Each wheel motor of a small indoor robot hangs from a printed bar by one of these brackets; 600 are needed a year. Datum is the gearbox face, on the shaft's axis. The gearbox is 25 mm in diameter, with a boss 7 mm across and 2.5 mm high and two M3 holes 17 mm apart, level with the shaft. The bar's underside is 17.5 mm above the axis. Its M3 holes lie 9 and 22 mm behind the face, 7.5 mm either side of centre. Between them a rib 6 mm wide and 3.9 mm deep runs from 60 mm to 11 mm behind the face. A deck edge stands 30.5 mm behind the face, and the tyre turns 4.5 mm in front. The wheel pushes up with 5.5 N, 17.5 mm in front of the face, and with 16.5 N in a knock. Turning adds 4.8 N sideways at the ground, 32.5 mm below the axis. The motor gets warm.

A warm motor on an overhung wheel load calls for metal, and one right-angled bend joins the two faces. I laser-cut the blank from 2 mm DC01, bend it at a 1.5 mm inside radius and powder-coat it.

The upright is 25 mm wide and rounded below to match the gearbox. It leaves 2.5 mm to the tyre. The bore is 7.5 mm for the 7 mm boss, which allows for the cut and the coat.

The foot is 30 mm long over the upright and stops 2.5 mm short of the deck. A slot 6.3 mm wide, open at the inner end, straddles the rib and squares the bracket to the bar. The nearest holes end almost 6 mm from the bend, so bending does not pull them oval.

The foot is weakest at its outer holes, where 13 mm of width gives 8.7 mm³. A knock puts 16.5 x 26.5 = 437 N mm there, or 50 MPa. Turning gives 44 MPa. Both are low for this steel.

CAD program (CadQuery, mm):

```python
"""Motor bracket. Origin on the gearbox face; z along the shaft, y up."""

import cadquery as cq

DECK_T = 3
BAY_H = 26
GAP_H = 5
FLOOR_Z = 10
BAY_Z = FLOOR_Z + DECK_T
LID_Z = BAY_Z + BAY_H
DRIVE_Z = LID_Z + DECK_T + GAP_H
DRIVE_TOP = DRIVE_Z + DECK_T
M3_CLEAR = 3.4
TYRE_D = 65
AXLE_Z = TYRE_D / 2
BAR_L = 188
BOLT_PITCH_X = 15
BOLT_PITCH_Y = 13
BRACKET_BOLT_Y = 76.5
BRACKET_T, BRACKET_W, BRACKET_FOOT, BRACKET_BEND = 2, 25, 30, 1.5
RIB_W = 6
RIB_Y = (32, 81)
RIB_PLAY = 0.3
BRACKET_DROP = DRIVE_TOP - AXLE_Z
FACE_Y = BAR_L / 2 - BRACKET_T
BOSS_D = 7
FACE_PITCH = 17


def four(x, y):
    """A place and its mirror images in both middle planes."""
    return [(i * x, j * y) for i in (-1, 1) for j in (-1, 1)]


BRACKET_BORE = BOSS_D + 0.5  # room for the cut's scatter and the powder coat
BRACKET_HOLES = [(x, BRACKET_BOLT_Y + y - FACE_Y) for x, y in four(BOLT_PITCH_X / 2, BOLT_PITCH_Y / 2)]  # across, and from the gearbox face
BRACKET_SLOT_W, BRACKET_SLOT_END = RIB_W + RIB_PLAY, RIB_Y[1] - FACE_Y  # takes the bar's rib; round from there on

side = [
    (0, 0),
    (BRACKET_DROP - BRACKET_T, 0),
    (BRACKET_DROP - BRACKET_T, BRACKET_T - BRACKET_FOOT),
    (BRACKET_DROP, BRACKET_T - BRACKET_FOOT),
    (BRACKET_DROP, BRACKET_T),
    (0, BRACKET_T),
]

bracket = (
    cq.Workplane("YZ")
    .polyline(side)
    .close()
    .extrude(BRACKET_W / 2, both=True)
    .edges("|X and >Y and >Z")
    .fillet(BRACKET_BEND + BRACKET_T)
    .edges(cq.selectors.NearestToPointSelector((0, BRACKET_DROP - BRACKET_T, 0)))
    .fillet(BRACKET_BEND)
)
bracket = bracket.union(cq.Workplane("XY").circle(BRACKET_W / 2).extrude(BRACKET_T))

bracket = (
    bracket.copyWorkplane(cq.Workplane("XY"))
    .circle(BRACKET_BORE / 2)
    .pushPoints([(-FACE_PITCH / 2, 0), (FACE_PITCH / 2, 0)])
    .circle(M3_CLEAR / 2)
    .cutBlind(BRACKET_T)
)

slot_y = BRACKET_T - BRACKET_FOOT
bracket = (
    bracket.copyWorkplane(cq.Workplane("XZ", origin=(0, BRACKET_DROP, 0)))
    .pushPoints(BRACKET_HOLES)
    .circle(M3_CLEAR / 2)
    .pushPoints([(0, slot_y)])
    .slot2D(2 * (BRACKET_SLOT_END - slot_y) + BRACKET_SLOT_W, BRACKET_SLOT_W, 90)
    .cutBlind(BRACKET_T)
)

result = bracket
```
